The arms of a cargo drone must slide out by hand, while the clamps at their roots stay tight. A fixed sleeve between arm and clamps makes that possible.
- All distances are from the craft's centre, along the arm. The clamps bore 33 mm, are 12 mm long, and are centred at 244 and 316 mm.
- The arm is a 30 mm tube that reaches in to 247 mm. A level M4 bolt crosses it at 368 mm.
- A collar is bonded over the sleeve from 322 to 374 mm. It is slit underneath from 356 mm outward, and the bolt draws it tight on the arm.
- A bush closes the inner end at 234 mm. Its lug, 3.7 mm wide and 3.5 mm long, must be held from turning; it points up in half the arms and down in the others.
- The motor lifts 116 N at 890 mm.
- Rain and dust. 320 a year.

I start from drawn 6061 tube, saw it to 140 mm and bore it to 30.2 mm. That gives the arm 0.1 mm of play all round and leaves a wall of 1.4 mm.

Bending is greatest at the outer clamp: 116 N x 574 mm = 67 N m. If the sleeve carried it all, without the arm inside, its section modulus of 1,053 mm³ would see 63 MPa.

The outer end has to close with the collar, so it gets the same slit, 2 mm wide and 18 mm long, on the underside only. It ends 34 mm short of the clamp's outer face, where the tube is whole again. The 4.2 mm cross hole is drilled in a jig, 6 mm from the mouth.

At the inner end two notches, 4 mm wide and 6 mm long, face each other at top and bottom. The bush's lug finds one either way, so one liner serves every arm.

The model, in CadQuery:

```python
"""Liner. The bored socket that an arm slides into; z runs outward from the inner end, which is 234 mm from the craft's centre, and x points down. It shares its collar's cross hole and slit.
Its notches clock the end bush: the lower notch in an upper arm's liner, and the upper one in a lower arm's, whose bush lies the other way up."""

import cadquery as cq

LINER_D, LINER_WALL, LINER_IN, LINER_OUT, LINER_NOTCH = 33, 1.4, 234, 374, (4, 6)
COLLAR_D = 35
CROSS_R = 368
CROSS_HOLE = 4.2
COLLAR_SLIT, COLLAR_SLIT_R = 2, 356  # underneath: the wing nut draws the collar tight on its arm


def tube(d, wall, length):
    return cq.Workplane("XY").circle(d / 2).circle(d / 2 - wall).extrude(length)


def cross_hole(z, d=CROSS_HOLE):
    return cq.Workplane("XZ", origin=(0, 0, z)).circle(d / 2).extrude(COLLAR_D, both=True)


length, (notch_w, notch_l) = LINER_OUT - LINER_IN, LINER_NOTCH
slit = (
    cq.Workplane("YZ", origin=(0, 0, length))
    .slot2D(2 * (LINER_OUT - COLLAR_SLIT_R), COLLAR_SLIT, 90)
    .extrude(LINER_D)
)
notches = cq.Workplane("YZ").slot2D(2 * notch_l, notch_w, 90).extrude(LINER_D, both=True)
liner = (
    tube(LINER_D, LINER_WALL, length)
    .cut(cross_hole(CROSS_R - LINER_IN))
    .cut(slit)
    .cut(notches)
)

result = liner
```
